The headstock of a large winding machine is a box, 1,525 long and 2,060 wide. This part closes its top. Positions are from the front face and the centreline.

- It rests on side walls 12 thick, a front wall, a rear bearing wall at 1,005 to 1,030, a rear frame at 1,515 to 1,525, and two webs 320 off the centreline.
- Under it, on the centreline, lies a lifting bar with M30 threads at 475 and 925. Eye bolts go in from above, and the bar takes the whole lift of about 5 t.
- A gear 1,020 across stands at 1,125 to 1,245, with its gearbox below. For service, a crane's sling must reach both from above. Otherwise a sheet shuts the way in.
- An arm that keeps a slip ring from turning hangs at 1,488. Its top has two M8 threads, 12 to either side of the centreline.

Ten a year; indoors.

The bar below takes the lifting load, so the roof only has to close the box, stiffen it and hold small things. One S235 plate, 1,525 × 2,060 × 10, does this. It is laser-cut with all its openings and welded to the walls.

The sling's opening is 360 × 1,120, from 1,070 to 1,430. It leaves 50 on either side of the 1,020 gear and begins behind the bearing wall. Its corners have a radius of 30. Round it are six M8 threads for the cover sheet. Ten millimetres of plate hold a full M8 thread, so no nuts or welded bosses are needed inside.

Over the lifting bar are two holes of 33. They give an M30 eye bolt 1.5 of play all round, so it still finds its thread if the roof shifts a little in welding.

Behind the opening a strip 95 wide remains. Two holes of 9 in it, 24 apart at 1,488, take the slip ring arm's screws from above.

The model, in FreeCAD:

```python
"""Headstock roof."""

import FreeCAD as App
import Part
from FreeCAD import Vector


def grid(us, vs):
    return [(u, v) for u in us for v in vs]


def row(count, pitch, middle=0):
    return [middle + (i - (count - 1) / 2) * pitch for i in range(count)]


def about(size, middle=0):
    return (middle - size / 2, middle + size / 2)


def shifted(places, du, dv):
    return [(u + du, v + dv) for u, v in places]


CRADLE_X = 3815
CRADLE_D = 260
HEADSTOCK_X, HEADSTOCK_L, HEADSTOCK_W = CRADLE_X + CRADLE_D, 1525, 2060
ROOF_T = 10
HEADSTOCK_EYES = grid((475, 925), [0])
ROOF_HATCH_X, ROOF_HATCH_L, ROOF_HATCH_W = 1250, 360, 1120  # a crane's sling reaches gear and gearbox through the roof
ROOF_HATCH_HOLES = grid(about(ROOF_HATCH_L + 34, ROOF_HATCH_X), row(3, 520))
GEAR_X = 5200
GEAR_HUB_L = 120
END_PLATE_T = 25
SLIP_RING_X = GEAR_X + GEAR_HUB_L + END_PLATE_T


def block(x, y, z):
    """A cuboid between three pairs of limits."""
    return Part.makeBox(x[1] - x[0], y[1] - y[0], z[1] - z[0], Vector(x[0], y[0], z[0]))


def drill(diameter, span, places):
    return [Part.makeCylinder(diameter / 2, span[1] - span[0], Vector(u, v, span[0])) for u, v in places]


TORQUE_ARM_X = SLIP_RING_X + 218
TORQUE_ARM_HOLES = grid([0], (-12, 12))

roof = block((0, HEADSTOCK_L), about(HEADSTOCK_W), (-ROOF_T, 0))

hatch = block(about(ROOF_HATCH_L, ROOF_HATCH_X), about(ROOF_HATCH_W), (-ROOF_T, 0))
upright = [e for e in hatch.Edges if e.BoundBox.ZLength > ROOF_T / 2]
hatch = hatch.makeFillet(30, upright)

cutters = drill(9, (-ROOF_T, 0), shifted(TORQUE_ARM_HOLES, TORQUE_ARM_X - HEADSTOCK_X, 0))
cutters += drill(33, (-ROOF_T, 0), HEADSTOCK_EYES)
cutters.append(hatch)
cutters += drill(8, (-ROOF_T, 0), ROOF_HATCH_HOLES)

result = roof.cut(cutters)
Part.show(result)
```
